- Core of a 250 mm wheel; joins two side discs to a driven shaft. 240 a year.
- Shaft: 80 mm, with a 12 × 8 × 63 key standing 3 mm proud.
- Discs: they seat on the two end faces, 76 mm apart, and centre on a diameter of 122 mm, in a recess 3 mm deep with a 0.5 mm chamfer at its mouth. Each has eight M8 screws on a 104 mm circle, the first 22.5° from the key, reaching 14.5 mm into the hub.
- At one end a clamping ring, 86.8 mm across, presses round the bore with up to 115 kN.
- Load: 8.3 kN on average from the floor. Torque up to 250 N m; 600 N m if this key alone takes the brake.

The key's flank is what could rule out aluminium, so I check it first. 250 N m at 40 mm radius is 6.3 kN, on 51 × 3 mm of straight key: 41 MPa. With the whole brake on this one key it is 98 MPa. 6061-T6 yields at about 270, so it will do, and it saves about 2.5 kg per wheel against steel.

The hub is a plain ring, 122 mm outside less 0.04 mm of play, and 76 mm long. Bore and outside are turned in one chucking, so the discs run true to the shaft. The chamfers outside are 1 mm, which with the one at the recess's mouth leaves the discs 1.5 mm of cylinder to centre on; 2 mm chamfers would leave only 0.5 mm. The keyway, 3.3 mm deep, is then broached right through.

Eight M8 threads, 18 mm deep, go into each face, with 8 mm of metal between them and the bore. The bore's chamfer is only 0.5 mm, because the clamping ring needs the face around it: about 730 mm², at 158 MPa.

The part in CadQuery (millimetres):

```python
"""Hub."""

import cadquery as cq

DISC_SCREWS = 8
DISC_PCD = 104
HUB_D, HUB_L, HUB_BORE = 122, 76, 80
HUB_KEY = (12, 8, 63)
HUB_KEYWAY = 3.3
PITCH = {3: 0.5, 4: 0.7, 5: 0.8, 6: 1, 8: 1.25, 10: 1.5, 12: 1.75, 16: 2, 24: 3}
TAP_DRILL = {3: 2.5, 4: 3.3, 5: 4.2, 6: 5, 8: 6.8, 10: 8.5, 12: 10.2, 16: 14, 24: 21}
LEAD_IN = 0.5
REGISTER = 0.04


def tapped(points, m, depth):
    """A blind thread, drilled three pitches deeper."""
    return points.cboreHole(TAP_DRILL[m], m, depth, depth + 3 * PITCH[m])


HUB_FIT, HUB_TAP, HUB_CHAMFER, HUB_SLOT = HUB_D - REGISTER, 18, 1, HUB_KEY[0] + 0.04

hub = (
    cq.Workplane("XY")
    .cylinder(HUB_L, HUB_FIT / 2)
    .edges("%CIRCLE")
    .chamfer(HUB_CHAMFER)  # small, because the discs centre on the cylinder next to it
    .faces(">Z")
    .workplane(origin=(0, 0, 0))
    .hole(HUB_BORE)
    .edges(cq.selectors.RadiusNthSelector(0))
    .chamfer(LEAD_IN)  # small, because the clamping ring bears round it
)
hub = hub.cut(
    cq.Workplane("XY").box(HUB_BORE / 2 + HUB_KEYWAY, HUB_SLOT, HUB_L, centered=(False, True, True))
)
for end in ("<Z", ">Z"):
    screws = (
        hub.faces(end)
        .workplane(origin=(0, 0, 0))
        .polarArray(DISC_PCD / 2, 180 / DISC_SCREWS, 360, DISC_SCREWS)
    )
    hub = tapped(screws, 8, HUB_TAP)

result = hub
```
